Soft end stop for a robot's shoulder, one at each end of its swing.
- Datum: shoulder axis; u runs out along a ray from it, v square to the ray.
- The arm's stop arrives flat at v = 48, covering u from 113 to 147. It ends 4 mm short of the casting on which the piece lies.
- A cast abutment stands behind, flat at v = 98, from u = 70 to 130.
- Held by one shoulder screw, 10 mm across and 25 long, at (95, 85), parallel to the axis. Its shoulder stands 1 mm deep in the casting. The screw must not take the blow.
- A reducer flange of 111 mm radius lies inside.
- The arm has about 140 kg m². Usual contact is at 10 degrees/s, 2 J. At 175 degrees/s it is 650 J, after which the piece may be scrapped.
- Oil mist and mill dust.
- 400 a year; one shape for both ends is wanted.

The blow should run straight from the arm's stop to the abutment, with the screw beside that path. That gives an L: an upright from u = 108 to 136, and a toe reaching in to 80 for the screw. The hole's edge stays 8 mm clear of the upright.

I choose oil-resistant NBR of 90 Shore A. The upright is 28 x 24 mm and 50 high, with 32 mm of rubber in front of a steel block in its foot. The arm's stop covers 23 mm of its width and 20 mm of its thickness. With a modulus near 20 N/mm² that gives at most 23 x 20 x 20 / 32 = 288 N/mm, so 2 J presses it in by about 4 mm with 1.1 kN. A hit of 650 J is far beyond it; the piece is crushed and renewed. The block keeps such a hit off the screw: the arm's stop swings inward on its circle, and with rubber all the way back to v = 98 it meets the screw's 16 mm head after about 35 mm, some 5 degrees before it would reach the abutment. So a block of hardened C45 is moulded in from v = 80 to 98 and u = 109 to 130, with the abutment right behind it. The arm's stop lands on its outer corner after about 13 degrees, with the screw's head still almost 5 mm clear. The thrust leans inward by those 13 degrees, and by some 9 more because the stop rubs inward over the corner with a friction of about 0.15. It meets the abutment at about u = 122, inside the block's foot. To hold that takes a friction of tan 22° = 0.40, and oily steel on iron gives only about 0.15, so the block's foot is serrated to bite into the iron and not slide toward the screw.

At 400 a year a simple two-part mould pays. Its halves clamp the steel block, which is primed so that the rubber bonds to it. The parting lies at mid thickness, with 1.5 degrees of draft to both sides, so the piece can be turned over for the other end. It is 24 thick, just what the screw's shoulder leaves above the casting, so tightening doesn't squeeze it. The inner edge keeps almost 3 mm off the flange.

The model, in FreeCAD:

```python
"""Buffer. Moulded with its parting in the middle, so that it is turned over for the other end of the range."""

import math

import FreeCAD as App
import Part
from FreeCAD import Vector

DRAFT = 1.5
BUFFER_TOP = 48
BUFFER_SOLE = 98
BLOCK_TOP = 80  # of the steel block in the foot, which stops the arm before it meets the screw's head
BUFFER_THICK = 24
BUFFER_SCREW = (95, 85)
BUFFER_SCREW_D = 10
BUFFER = [(108, BUFFER_TOP, 2), (136, BUFFER_TOP, 2), (136, BUFFER_SOLE, 2), (80, BUFFER_SOLE, 2), (80, 81, 3), (88, 73, 3), (105, 69, 8)]
BLOCK = [(109, BLOCK_TOP, 1), (130, BLOCK_TOP, 1), (130, BUFFER_SOLE), (109, BUFFER_SOLE)]  # the serrations of its foot are left off


def outline(points, level=0, inset=0):
    """A wire through counterclockwise corners (u, v) or (u, v, radius), at that level and moved inwards by the inset."""
    corners = []
    for i, point in enumerate(points):
        before, after = points[i - 1], points[(i + 1) % len(points)]
        corner = Vector(point[0], point[1], level)
        a = (corner - Vector(before[0], before[1], level)).normalize()
        b = (Vector(after[0], after[1], level) - corner).normalize()
        inwards = Vector(-a.y - b.y, a.x + b.x, 0)
        corner = corner + inwards * (inset / (1 + a.dot(b)))
        radius = 0
        if len(point) > 2:
            # an inner corner's radius grows as the outline shrinks
            radius = point[2] - inset if a.cross(b).z > 0 else point[2] + inset
        half = a.getAngle(b) / 2
        reach = radius * math.tan(half)
        middle = corner + (b - a).normalize() * (radius / math.cos(half) - radius)
        corners.append((corner - a * reach, middle, corner + b * reach, radius))

    edges = []
    for i, (start, middle, end, radius) in enumerate(corners):
        if radius:
            edges.append(Part.Arc(start, middle, end).toShape())
        edges.append(Part.LineSegment(end, corners[(i + 1) % len(corners)][0]).toShape())
    return Part.Wire(edges)


def drafted(points, height):
    """A cast block on an outline in the parting plane, with draft to both sides."""
    inset = height * math.tan(math.radians(DRAFT))
    half = Part.makeLoft([outline(points), outline(points, height, inset)], True, True)
    return half.fuse(half.mirror(Vector(0, 0, 0), Vector(0, 0, 1))).removeSplitter()


buffer = drafted(BUFFER, BUFFER_THICK / 2)
buffer = buffer.cut(Part.makeCylinder(BUFFER_SCREW_D / 2, BUFFER_THICK, Vector(*BUFFER_SCREW, -BUFFER_THICK / 2)))

# the steel is drawn as one with the rubber that is bonded to it
block = Part.Face(outline(BLOCK, -BUFFER_THICK / 2)).extrude(Vector(0, 0, BUFFER_THICK))
buffer = buffer.fuse(block).removeSplitter()

result = buffer
Part.show(result)
```
